This part joins three square tubes at a lower corner of a bench cabinet and carries a foot. The tubes meet at right angles, are 25 mm outside with a 22 mm bore, and start 25 mm from the cabinet's outer corner, which is the datum. A 20 mm square rubber foot sits underneath, centred 12.5 mm from both outer side faces; its 2.5 mm screw reaches 8.5 mm up into the part. The foot takes up to 370 N when loaded shelves are drawn out with the door open. The cabinet holds dry air, so the screw must not open a leak. Sealant will be put round each tube joint, and 4,000 parts are needed a year.

Three hollow plugs on one small cube, 4,000 times a year, call for injection moulding. Glass-filled polyamide is stiff enough: 370 N at the end of a 24 mm leg gives about 9 MPa at its root.

The 25 mm cube lies flush with the tubes and forms their stop. Each leg stands slightly clear of the bore and grips only on two crush ribs a face, 0.08 mm wider than the bore across the leg. The space between ribs takes sealant. The legs have 0.6° of draft.

All legs are cored to keep the walls even. The upright leg's core runs on through the cube to a 3 mm base. A 5.5 mm boss rises from that base to 12 mm above the underside. Its 2.2 mm pilot hole is 9.5 mm deep, so the screw has 1 mm to spare and 2.5 mm of plastic stays closed above it.

CAD program (CadQuery, mm):

```python
"""Foot corner."""

from math import radians, tan
import cadquery as cq

TUBE = 25
WALL = 1.5
LEG_L = 24
LEG_WALL = 1.8  # at the leg's tip
LEG_R = 1.4
RIB_W, RIB_H, RIB_EDGE, RIB_LEAD, RIB_RAMP = 0.6, 0.2, 5, 4, 13  # crush ribs, with sealant between them
GRIP = 0.08  # the ribs stand this much wider than the tube's bore
DRAFT = 0.6
CUBE_WALL, CORE_SINK = 3, 1.5  # one leg's core hollows the cube, the others end in its wall
CUBE_R = 1.5
BOSS_D, BOSS_H = 5.5, 12  # takes the foot screw
FOOT_PILOT_D, FOOT_PILOT_L = 2.2, 9.5
MIDDLE = (TUBE / 2, TUBE / 2, 0)


def tube_outline(inset):
    """A tube's outline, centred on the tube's axis; inset gives its bore."""
    side = TUBE - 2 * inset
    return cq.Sketch().rect(side, side).vertices().fillet(LEG_R)


def leg():
    """A corner's leg on its shoulder at z = 0: a drafted plug with two straight crush ribs on each face."""
    rib_outline = tube_outline(WALL - GRIP / 2)
    rib_gap = TUBE - 2 * RIB_EDGE
    strips = (
        cq.Workplane("XY", origin=MIDDLE)
        .rarray(rib_gap, 1, 2, 1)
        .rect(RIB_W, TUBE)
        .extrude(LEG_L)
        .rarray(1, rib_gap, 1, 2)
        .rect(TUBE, RIB_W)
        .extrude(LEG_L)
    )
    ribs = (
        cq.Workplane("XY", origin=MIDDLE)
        .placeSketch(rib_outline)
        .extrude(LEG_L - RIB_LEAD)
        .faces(">Z")
        .workplane()
        .placeSketch(rib_outline)
        .extrude(RIB_LEAD / 2, taper=RIB_RAMP)
        .intersect(strips)
    )
    plug = (
        cq.Workplane("XY", origin=MIDDLE)
        .placeSketch(tube_outline(WALL + RIB_H))
        .extrude(LEG_L, taper=DRAFT)
    )
    return plug.union(ribs)


def leg_core(sink):
    """The hollow of a leg, which goes on into the cube by sink."""
    mouth = WALL + RIB_H + LEG_L * tan(radians(DRAFT)) + LEG_WALL
    return (
        cq.Workplane("XY", origin=MIDDLE)
        .placeSketch(tube_outline(mouth))
        .extrude(LEG_L + sink, taper=DRAFT)
        .faces(">Z")
        .edges()
        .fillet(LEG_R / 2)
        .mirror("XY")
        .translate((0, 0, LEG_L))
    )


def make_top_corner():
    """The outer corner is the origin; the legs point along x, y and z."""
    shoulders = [
        cq.Plane.named("XY", (0, 0, TUBE)),
        cq.Plane.named("YZ", (TUBE, 0, 0)),
        cq.Plane.named("ZX", (0, TUBE, 0)),
    ]
    plug = leg()
    corner = (
        cq.Workplane("XY")
        .box(TUBE, TUBE, TUBE, centered=False)
        .edges("(<X and <Y) or (<X and <Z) or (<Y and <Z)")
        .fillet(CUBE_R)
    )
    for shoulder, sink in zip(shoulders, (TUBE - CUBE_WALL, CORE_SINK, CORE_SINK)):
        corner = corner.union(plug.val().moved(shoulder.location))
        corner = corner.cut(leg_core(sink).val().moved(shoulder.location))
    boss = (
        cq.Workplane("XY", origin=(TUBE / 2, TUBE / 2, CUBE_WALL))
        .circle(BOSS_D / 2)
        .extrude(BOSS_H - CUBE_WALL, taper=2 * DRAFT)
    )
    return corner.union(boss)


foot_pilot = cq.Workplane("XY", origin=MIDDLE).circle(FOOT_PILOT_D / 2).extrude(FOOT_PILOT_L)

result = make_top_corner().cut(foot_pilot)
```
